Needed: the link between a drive shaft and a nylon track sprocket on a small tracked vehicle, 200 a year.

All distances run inboard from the shaft's outer end. The shaft is 20 mm h6, with a 6 × 6 × 25 key lying from 27 to 52 mm. A spacer's face stands at 58.2 mm, and a 36 mm washer closes the outer end. The sprocket's middle is a disc 32 mm thick, from 0 to 32 mm, with a 32 mm bore. It has four 10 mm holes on a 52 mm circle, which hold steel sleeves as long as the disc is thick. Inboard of the disc is a round recess, 80 mm across and 17 mm deep.

Peak torque is 50 N m, in both directions, with a side load of 1,225 N from the track. Mud and water reach everything here. The sprocket wears and must come off alone.

The nylon can't hold a key, so a metal hub takes the torque and hands it on through the four sleeves, which push on the walls of the disc's holes. Its flange is 66 mm across and 12 mm thick, inside the 80 mm recess. Four M6 screws pass through the sleeves into tapped holes in it. At 26 mm radius each has 50 / 0.026 / 4 = 480 N to pass on, which friction under the sleeves can carry. A worn sprocket comes off once these screws and the end washer are out.

The body is 31.9 mm across, 0.1 mm under the bore, and 59 mm long. From spacer to shaft end is only 58.2 mm, but a body of that length would end flush with the shaft, so the end washer could seat on the shaft and leave the hub loose against the spacer. The body therefore stands 0.8 mm proud of the shaft, and the washer bears on the hub alone.

The key pushes with 5 kN at the shaft's surface. On 19 × 2.5 mm of keyway wall that is 105 MPa. Above the keyway only 3.15 mm of metal is left, and 2.8 mm at its corners, so I choose 7075-T6. The hub is turned, the keyway is broached right through, and anodising protects it from the mud.

The model, in CadQuery:

```python
"""Sprocket hub."""

import cadquery as cq

ALU = 2
RIVET_NUT = (9, 14, 13, 1.5)  # M6: body, its length, head, its thickness
KEY = (6, 25, 3.5, 2.8)
HULL_HALF = 215
WALL_X = HULL_HALF - ALU
TRACK_X = 309
RIM_W = 32
IDLER_SPACER = (20.2, 26, 12)
HUB_D, HUB_FLANGE, HUB_PCD, HUB_SCREWS, HUB_PLAY = 32, (66, 12), 52, 4, 0.1
SHELL_PLAY = RIVET_NUT[3]
TUB_X = WALL_X - SHELL_PLAY
SHAFT_D = 20
FLANGE_RING = (29, 2.3, 33.3)
CARRIER_T = 10
FLANGE_X = TUB_X + CARRIER_T
HUB_X = FLANGE_X + FLANGE_RING[2] + IDLER_SPACER[2]
SHAFT_END_X = TRACK_X + RIM_W / 2
CLAMP_GAP = 0.8  # the hub stands proud of the shaft, so that the end washer clamps it
HUB_L = SHAFT_END_X + CLAMP_GAP - HUB_X


def flanged_section(d, flange, start, face, end):
    """Outside of a hub from its outboard end inward; a nylon disc lies on the flange's face."""
    r, big, back = (d - HUB_PLAY) / 2, flange[0] / 2, face - flange[1]
    return [(r - 1, end), (r, end - 1), (r, face), (big - 0.5, face), (big, face - 0.5), (big, back + 0.5), (big - 0.5, back), (r, back), (r, start + 1), (r - 1, start)]


def hub_section():
    """Outside and bore, each from the outboard end inward; z = 0 is the inboard end."""
    end, bore = HUB_L, SHAFT_D / 2
    outside = flanged_section(HUB_D, HUB_FLANGE, 0, SHAFT_END_X - RIM_W - HUB_X, end)
    return outside, [(bore + 0.5, end), (bore, end - 0.5), (bore, 0.5), (bore + 0.5, 0)]


outside, bore = hub_section()
hub = cq.Workplane("XZ").polyline(outside + bore[::-1]).close().revolve(360, (0, 0, 0), (0, 1, 0))
screws = cq.Workplane("XY").polarArray(HUB_PCD / 2, 45, 360, HUB_SCREWS).circle(6 / 2).extrude(HUB_L)
keyway = cq.Workplane("XY").box(SHAFT_D / 2 + KEY[3], KEY[0], HUB_L, centered=(False, True, False))

result = hub.cut(screws).cut(keyway)
```
